A milling machine's vertical ram is a steel box 2,700 mm tall and 400 mm deep. Heights count from its underside, depths from its middle line. Its top is open, and its front has a service window 340 × 370 mm centred at 2,335 mm, into which cables run about 70 mm ahead of the front face. A cover must keep chips out of both and come off by hand for service. With the ram at its lowest, its underside is 1,150 mm above the floor. It closes on two side plates whose outer faces are 480 mm apart, and meets the next cover at 1,680 mm, where that one's face stands 320 mm ahead. Between the side plates two steel bars, 60 mm wide and 8 mm thick, lie against the cover's inside: one under its top, centred 140 mm behind the middle line, and one centred on the seam. Each has two rows of three M6 threads, the rows 30 mm apart and the threads 165 mm; the lower row at the seam holds the next cover. We need four a year.

One sheet covers top and front, so there is no seam above the cables for chips to fall through. It is 2 mm S235, laser-cut and folded twice, 480 mm wide to lie over both side plates, and weighs about 11 kg, a load for one person. Even with the ram at its lowest the seam is 2.8 m above the floor and the top 3.9 m, so the cover must be taken off from a railed work platform, not from a ladder.

The top lies flat at 2,745 mm, 45 mm above the ram. Under its rear edge a slit of about 35 mm stays open, on the side away from the cutter. A slope leads down from the top to the front face, 320 mm ahead of the middle line. That is level with the next cover, and leaves 118 mm inside for the cables and their bends. The lower edge stops 0.5 mm above the seam, so the two covers come off separately.

Nine M6 screws hold it, all open from outside: six through the top and three along the seam. Both bends run straight across the width, so an ordinary brake folds them.

CAD program (FreeCAD, mm):

```python
"""Upper ram cover."""

import FreeCAD as App
import Part
from FreeCAD import Vector

CLEAR = {6: 6.6}  # ISO 273
BEND_R = 3
FIT_GAP = 0.5
RAM_DEPTH = 400
RAM_BACK = RAM_DEPTH / 2


class SKIN:
    w = 480
    t = 2
    top = 2745
    brow = (-220, 2545)
    face = -320
    upper_seam = 1680
    batten = (60, 8)
    screws = (165, 30)


def row(pitch, count):
    return [pitch * (k - (count - 1) / 2) for k in range(count)]


def beside(path, t):
    """The line that runs t to the left of a path."""
    ways = [(b - a).normalize() for a, b in zip(path, path[1:])]
    left = [Vector(0, -w.z, w.y) for w in ways]
    return [p + (a + b) * (t / (1 + a.dot(b))) for p, a, b in zip(path, [left[0], *left], [*left, left[-1]])]


def folded(path, t, width, r=BEND_R):
    """Folded sheet that lies to the left of a path, with all its bends to the left."""
    other = beside(path, t)
    section = Part.Face(Part.makePolygon([*path, *other[::-1], path[0]]))
    sheet = section.extrude(Vector(width, 0, 0))
    for corners, radius in ((path[1:-1], r + t), (other[1:-1], r)):
        middles = [c + Vector(width / 2, 0, 0) for c in corners]
        bends = [e for e in sheet.Edges if any(e.CenterOfMass.distanceToPoint(m) < 0.001 for m in middles)]
        sheet = sheet.makeFillet(radius, bends)
    return sheet


UPPER_SKIN = [(RAM_BACK, SKIN.top), (SKIN.brow[0], SKIN.top), (SKIN.face, SKIN.brow[1]), (SKIN.face, SKIN.upper_seam + FIT_GAP)]
path = [Vector(-SKIN.w / 2, y, z) for y, z in UPPER_SKIN]

cover = folded(path, SKIN.t, SKIN.w)

screw_r = CLEAR[6] / 2
holes = []
for x in row(SKIN.screws[0], 3):
    # Two rows into the top batten
    for dy in row(SKIN.screws[1], 2):
        place = Vector(x, RAM_BACK - SKIN.batten[0] + dy, SKIN.top)
        holes.append(Part.makeCylinder(screw_r, SKIN.t, place, Vector(0, 0, -1)))
    # One row above the upper seam
    place = Vector(x, SKIN.face, SKIN.upper_seam + SKIN.screws[1] / 2)
    holes.append(Part.makeCylinder(screw_r, SKIN.t, place, Vector(0, 1, 0)))

result = cover.cut(holes)
Part.show(result)
```
